This frame carries both motors and gear trains of a two-wheeled toy. Millimetres from the axle's middle: x aft, y right, z up. The right side is given; the left is the same turned half round about z.
- Motor: 20.1 across, 15.1 over flats (x), 25 long, plus a rear bell 10 across and 2.3 long; axis x −11.25, z 0; front face y 13.7, boss 6.15; its shaft stands 1.3 out behind the bell. Drops in from above.
- Axle journal 2 mm, from y 12.2 outward; its inner end must stay reachable.
- Gear pin 2 × 10 at x 11.25, from y 16; wheel on it from y 18.2.
- First wheel, 18.7 across, on the axle from y 15.6.
- Sensor 4.2 × 6.4 × 5.4 above the axle, centre y 17, from z 5.9.
- Cover: inner face y 24.1; cavity 20 high, its round ends about x ±11.25; 2.3 screws at (x, z) −10/−7.2 and 5.6/11.4.
- Base: posts 4.6 across, top z −5, y ±7; 2.3 screws; two ribs under the frame at x ±15, top z −11.3.
- Circuit board above, z 15, needs support.
- Wheel load: 140 N through the cover, 40 N on the journal.
- 100,000 a year.

Gear centres matter most, so one moulding holds both motors, both journals and both pins. ABS shrinks little and evenly, and its bores serve as greased bearings: 40 N on a 2 mm journal over a 3.2 mm long bore is 6 MPa, briefly.

The middle is a tray with two pockets, open upward for the motors. A side plate closes each end. Each has a seat for the motor's boss and a slot down which the other motor's rear shaft end slides.

The pin is pressed to the floor of a blind hole in a 6 mm boss. That grip is only about 1.6 mm, so the cover must bear the pin's outer end. A raised spigot centres the cover and takes its 140 N, so the two slim screw posts do not. The journal's bore runs right through, so an anvil can back the axle when a wheel is pressed on.

A tunnel below fits over the base's posts, under a 1.5 mm deck. Two fingers end 0.05 mm below the board. A slide on each side forms posts and bores.

The part in build123d (millimetres):

```python
"""Gear frame. A tray for the two motors between two side plates, with a tunnel that stands on the posts of the base."""

from math import radians, tan
from build123d import *

DRAFT = 1.0
LEAST_DRAFT = 0.55
WHEEL_R = 19
MODULE = 0.5
PINION_TEETH = 9
WHEEL_TEETH = 36
CENTRES = MODULE * (PINION_TEETH + WHEEL_TEETH) / 2
BAY_Y = 13.75
PLATE_Y = 15.5
COVER_Y = 24.1
CLUSTER_Y = 18.5
CASE_R, CASE_WALL, DECK_Z, DECK, SPIGOT_HEIGHT, SPIGOT_PLAY = 10, 1.3, -5, 1.5, 2.3, 0.1
CASE_SCREWS, POST_D, DRIVE_POSTS = ((-10, -7.2), (CENTRES / 2, 11.4)), 4.8, (-7, 7)  # one screw below the axle and one above it
JOURNAL_D = 2
AXLE_FROM = 12.2
PIN_Y = 16
PIN_FLOOR = 0.8
RUN = 0.15
PRESS_STEEL = 0.02
MOTOR_D = 20.1
MOTOR_FLATS = 15.1
MOTOR_BOSS = (6.15, 1.7)
STUB_SLOT = 2.6
SENSOR = (4.2, 6.4, 5.4)
SENSOR_Y = 17
SENSOR_Z = 5.9
BOARD_Z = 34
LEAD_IN = 0.4
PILOT = 1.8
CLEAR = 2.6
SMALL_BOSS_D = 4.6
SIDES = (-1, 1)


def post(at, d, tip, root, draft=DRAFT):
    """An upright round post, or the pin for a hole: d across at the height tip, growing toward root."""
    grown = d / 2 + abs(root - tip) * tan(radians(draft))
    return Solid.make_cone(d / 2, grown, abs(root - tip), Plane((*at, tip), z_dir=(0, 0, root - tip)))


def pad(at, size, tip, root, radius=0, draft=DRAFT):
    """The same with a rectangular section."""
    grow = abs(root - tip) * tan(radians(draft))
    with BuildPart() as p:
        for z, g in ((tip, 0), (root, grow)):
            with BuildSketch(Plane((*at, z))):
                if radius:
                    RectangleRounded(size[0] + 2 * g, size[1] + 2 * g, radius + g)
                else:
                    Rectangle(size[0] + 2 * g, size[1] + 2 * g)
        loft(ruled=True)
    return p.part


def across(y):
    """A sketch plane at y whose normal is +y; its second axis points down."""
    return Plane((0, y, 0), x_dir=(1, 0, 0), z_dir=(0, 1, 0))


def cross_post(at, d, tip, root, draft=0.6):
    x, z = at
    return Solid.make_cone(d / 2, d / 2 + abs(root - tip) * tan(radians(draft)), abs(root - tip), Plane((x, tip, z), z_dir=(0, root - tip, 0)))


def stub_slot(grow=0.0):
    """Down this slot in a side plate slides the shaft's end that stands out of the other motor."""
    return pad((CENTRES, BAY_Y + 1), (STUB_SLOT + 2 * grow, 3), -STUB_SLOT / 2 - grow, CASE_R + CASE_WALL + 1, draft=LEAST_DRAFT)


def cover_spigot():
    """It centres the cover and takes the wheel's load off the screw posts; a web in it ties the side plate together behind the slot."""
    root, post_x = across(PIN_Y - PIN_FLOOR), CASE_SCREWS[1][0]
    with BuildPart() as p:
        with BuildSketch(root):
            SlotCenterToCenter(2 * CENTRES, 2 * CASE_R - SPIGOT_PLAY)
        extrude(amount=SPIGOT_HEIGHT, taper=DRAFT)
        chamfer(p.edges().group_by(Axis.Y)[-1], LEAD_IN)
        with BuildSketch(root):
            SlotCenterToCenter(2 * CENTRES, 2 * (CASE_R - CASE_WALL))
        extrude(amount=SPIGOT_HEIGHT, taper=-DRAFT, mode=Mode.SUBTRACT)
        with BuildSketch(root):
            with Locations((CENTRES + STUB_SLOT, 0)):
                Rectangle(CENTRES + STUB_SLOT - post_x + 1, CASE_R - 0.8, align=Align.MAX)
        extrude(amount=SPIGOT_HEIGHT, taper=DRAFT)
        # it is open at the encoder gear, the sensor and the motor's boss
        for size, align in (((2 * post_x - 1, 3 * CASE_R), Align.CENTER), ((CENTRES + MOTOR_BOSS[0] / 2 + 0.5, 2 * CASE_R), Align.MAX)):
            with BuildSketch(root):
                Rectangle(*size, align=align)
            extrude(amount=SPIGOT_HEIGHT, taper=-DRAFT, mode=Mode.SUBTRACT)
    return p.part


top, reach = CASE_R + CASE_WALL, CENTRES + CASE_R + CASE_WALL
pocket, seat, bed = MOTOR_FLATS + 0.15, MOTOR_BOSS[0] / 2 + 0.05, -MOTOR_D / 2
with BuildPart() as plate:
    with BuildSketch(Plane.XZ.offset(-PLATE_Y)):
        Polygon((-reach - 0.3, -top), (reach + 0.3, -top), (reach, top), (-reach, top), align=None)
        fillet(vertices().group_by(Axis.Y)[-1], top - 1)
        with Locations(CASE_SCREWS[1]):
            Circle(POST_D / 2 + 0.1)
        with Locations((CASE_SCREWS[1][0], top + 2)):
            Rectangle(3.2, 2 * (BOARD_Z - 0.05 - WHEEL_R - top - 2))  # a finger under the board takes the push on the keys
    extrude(amount=PLATE_Y - BAY_Y + 0.5)
    add(pad((0, 0), (60, 2 * BAY_Y), -top, 2 * top, draft=LEAST_DRAFT), mode=Mode.SUBTRACT)
    add(pad((0, BAY_Y - 0.1), (2 * CENTRES - pocket + 1, 2.4), top, DECK_Z, draft=0.6))
    add([cross_post(at, POST_D, COVER_Y, PLATE_Y - 0.5) for at in CASE_SCREWS])
    add(stub_slot(), mode=Mode.SUBTRACT)
    # a boss carries the gear pin, which is pressed to its floor, and keeps the cluster in its plane
    boss = cross_post((CENTRES, 0), 6, CLUSTER_Y - 0.4, PIN_Y - PIN_FLOOR) + cover_spigot()
    add(boss - cross_post((0, 0), 2 * (MODULE * WHEEL_TEETH / 2 + 0.6), PLATE_Y, COVER_Y, LEAST_DRAFT))
    add([cross_post(at, PILOT, PLATE_Y + 0.3, COVER_Y + 0.1, 0.2) for at in CASE_SCREWS], mode=Mode.SUBTRACT)
    add(cross_post((CENTRES, 0), 2 - PRESS_STEEL, PIN_Y, COVER_Y, 0.002), mode=Mode.SUBTRACT)
    add(cross_post((CENTRES, 0), 1.9, CLUSTER_Y - 0.8, CLUSTER_Y - 0.3, 30), mode=Mode.SUBTRACT)
    # the journal comes right through, so that an anvil between the two axles takes the force when the hubs are pressed on
    add(cross_post((0, 0), JOURNAL_D + RUN, AXLE_FROM - 0.2, PLATE_Y + 0.1, 0.1), mode=Mode.SUBTRACT)
    add(pad((0, PLATE_Y), (SENSOR[0] + 0.2, 2 * (PLATE_Y - SENSOR_Y + SENSOR[1] / 2) + 0.2), SENSOR_Z, top + 1, draft=0.5), mode=Mode.SUBTRACT)
    with BuildSketch(Plane.XZ.offset(-PLATE_Y - 0.1)):
        with Locations((-CENTRES, 0)):
            Circle(seat)
            Polygon((-seat, 0), (seat, 0), (seat + 0.15, top + 1), (-seat - 0.15, top + 1), align=None)
    extrude(amount=3, mode=Mode.SUBTRACT)
with BuildPart() as p:
    add(pad((0, 0), (2 * (CENTRES + pocket / 2 + 1.4), 2 * BAY_Y + 1), 3, -top, draft=0.6))
    add(pad((0, 0), (2 * CENTRES, 2 * BAY_Y + 2), DECK_Z + DECK, 4, draft=0), mode=Mode.SUBTRACT)
    add([pad((u * CENTRES, 0), (pocket, 2 * PLATE_Y), bed, top, draft=LEAST_DRAFT) for u in SIDES], mode=Mode.SUBTRACT)
    add([Rot(0, 0, turn) * plate.part for turn in (0, 180)])
    add([pad((u * CENTRES, 0), (pocket, 2 * (BAY_Y + (top + bed) * tan(radians(LEAST_DRAFT)))), bed, top + 5, draft=LEAST_DRAFT) for u in SIDES], mode=Mode.SUBTRACT)
    add(pad((0, 0), (SMALL_BOSS_D + 0.3, 2 * BAY_Y - 2), DECK_Z, -top - 1, draft=0.6), mode=Mode.SUBTRACT)
    add([post((0, y), CLEAR, DECK_Z + DECK + 0.1, DECK_Z - 0.1) for y in DRIVE_POSTS], mode=Mode.SUBTRACT)

result = p.part
```
